- An actuator's rod eye sits on the overhung end of a pin. This part keeps the eye at its distance from the arm, in line with the actuator's other pivot.
- Measured from the arm's centre plane: the arm's plate ends at 36 mm; the eye is 14 mm wide with its middle at 70 mm; a bolt's flange closes the pin's end at 77.2 mm.
- The pin is 11.96 mm across, the eye 22 mm.
- The eye swings through about 21 degrees on the pin and must stay free.
- The actuator's 1.2 kN goes into the pin. Only light side thrust reaches this part.
- Wet and dusty surroundings.
- One on each side of the arm: 80 a year.

Without a spacer the eye could slide 27 mm inwards and pull the actuator out of line. The gap from plate to eye is 63 - 36 = 27 mm. I make the sleeve 26.8 mm long, so that the eye keeps its freedom to swing.

Since the pin carries the pull, the sleeve can be aluminium. It is turned from 6061 bar and bored 12 mm, an easy slide over the pin. The outside is 22 mm, the same as the eye; the wall is then 5 mm. All edges have 0.5 mm chamfers, and either end can go first. Between the chamfers the sleeve meets the eye on a flat ring from 13 to 21 mm across, ample for light side thrust.

The model, in FreeCAD:

```python
"""Tail sleeve, along the pin's axis. Its end at z = 0 faces the arm's plate, 36 mm from the arm's centre plane; z points outwards to the eye."""

import FreeCAD as App
import Part
from FreeCAD import Vector

END_PLAY = 0.2
LEAD_IN = 0.5
PIN_D = 12
FOLD_X = 70
CRADLE_X = 30
CRADLE_T = 6

outside = 22
inside = PIN_D
length = FOLD_X - 7 - END_PLAY - CRADLE_X - CRADLE_T

bush = Part.makeCylinder(outside / 2, length).cut(Part.makeCylinder(inside / 2, length))
rims = [e for e in bush.Edges if isinstance(e.Curve, Part.Circle)]
result = bush.makeChamfer(LEAD_IN, rims)
Part.show(result)
```
